In an adjustable pipette this part hangs under the plunger shaft, turns the volume counter and pushes the piston. Zero is its seat in the piston's head: a recess 2.2 mm wide and 1.2 mm deep. Angles are from the counter's wide slot.

- Shaft: hexagon tang 3.8 mm across flats, from 16.65 to 25.65 mm, one corner cut 1.7 mm from the axis, at -90°.
- Counter ring, 2 to 4.4 mm: bore 6.7 mm with four slots reaching 4.46 mm radius, three 1.48 mm wide and one 2.08 mm. It stays put while this part moves down 15.7 mm.
- Steel tube below 1.7 mm: 9 mm bore.
- Nut above, underside at 26.2 mm, with a stop lug 4 to 5.9 mm from the axis and 35° long. Only the lug and a hub 8.4 mm across reach down to 26.2 mm; the rest of the nut is 2.5 mm higher. The lug's near face is at 180°. Rotation must end there, 72° past this position; each turn lifts the part 1.27 mm.

Springs push up with 3.5 to 13 N. The dial needs 15 N mm. Volume: 50,000 a year.

It slides in one part, pivots on another and is pressed on a third, all without oil. Acetal does this, and moulding makes ribs, socket and dog in one piece.

Four ribs reach 4.3 mm radius and run the whole length above the peg, so the counter stays engaged over the 15.7 mm. They are 1.4 mm wide, one of them 2 mm, so the ring goes on one way. The 0.08 mm of play is about 1° of lost motion.

The peg ends in a flat 1.4 mm across. Thrust of 13 N gives 8 MPa there, and rubbing so near the axis hardly turns the piston.

The socket is 3.74 mm across flats, a 0.06 mm press. The flange carries a dog 1 mm high and 35° long. At the end of the range it bites 0.7 mm into the nut's lug. One turn earlier it passes about 0.3 mm below, so the sleeve's flange never jams against the nut.

The model, in OpenSCAD:

```openscad
// Spline sleeve. Its seat in the piston's head is at height 44.8 here, and the wide rib points along +Y.

$fn = 96;

PITCH = 1.27;
OVERRUN = 0.2;  // turns past each end of the scale
TANG_AF = 3.8;
TANG_L = 9;
HEAD_Z = 44.5;
NUT_H = 5;
KEY_R = 4.3;
KEY_W = 1.4;
KEY_HUB = 3.2;
// dogs that end the range before the screw can jam
DOG_R = [4.45, 5.9];
DOG_ARC = 35;
DOG_BITE = 0.7;
DOG_GAP = 0.3;
SHOULDER_Z = 76;
NUT_Z = SHOULDER_Z - NUT_H;
SCREW_Z = NUT_Z - OVERRUN * PITCH - DOG_GAP;

pivot = HEAD_Z + 0.3;
floor_z = SCREW_Z - TANG_L - 0.5;
dog = -90 - 360 * OVERRUN;
eps = 0.01;

// Extrudes a plan from one height to another.
module rise(z0, z1) {
    translate([0, 0, z0]) linear_extrude(z1 - z0) children();
}

function polar(r, angle) = [r * cos(angle), r * sin(angle)];

module sector(r0, r1, a0, a1) {
    intersection() {
        difference() {
            circle(r1);
            circle(r0);
        }
        polygon([[0, 0], polar(2 * r1, a0), polar(2 * r1, a1)]);
    }
}

module hexagon(flats) {
    circle(flats / sqrt(3), $fn = 6);
}

// Four ribs, one of them wider, so that the scale ring goes on one way.
module key_plan() {
    half = KEY_W / 2;
    widths = [half, half + 0.3, half, half];
    for (k = [0:3])
        rotate(90 * k)
            translate([-half, -widths[k]])
                square([KEY_R + half, 2 * widths[k]]);
}

// A hexagon with one corner off, so that the spline sleeve goes on one way.
module tang_plan(flats) {
    difference() {
        hexagon(flats);
        translate([flats / 2 - 0.2, -2]) square([4, 4]);
    }
}

module sleeve() {
    difference() {
        union() {
            // peg on which the piston head pivots, socket and flange
            rotate_extrude()
                polygon([
                    [0, pivot], [0.7, pivot], [1, pivot + 0.3], [1, pivot + 1.4],
                    [1.2, pivot + 1.4], [1.2, floor_z - 2.5],
                    [KEY_HUB, floor_z - 1], [KEY_HUB, SCREW_Z - 1.3],
                    [DOG_R[1], SCREW_Z - 1.3], [DOG_R[1], SCREW_Z], [0, SCREW_Z]
                ]);
            rise(pivot + 1.4, SCREW_Z) key_plan();
            rise(SCREW_Z - eps, SCREW_Z + DOG_GAP + DOG_BITE)
                sector(DOG_R[0], DOG_R[1], dog - DOG_ARC, dog);
        }
        // flat for the gate
        translate([KEY_R + 1, -4, SCREW_Z - 2]) cube([2, 8, 2 + eps]);
        rise(floor_z, SCREW_Z + eps) tang_plan(TANG_AF - 0.06);
    }
}

sleeve();
```
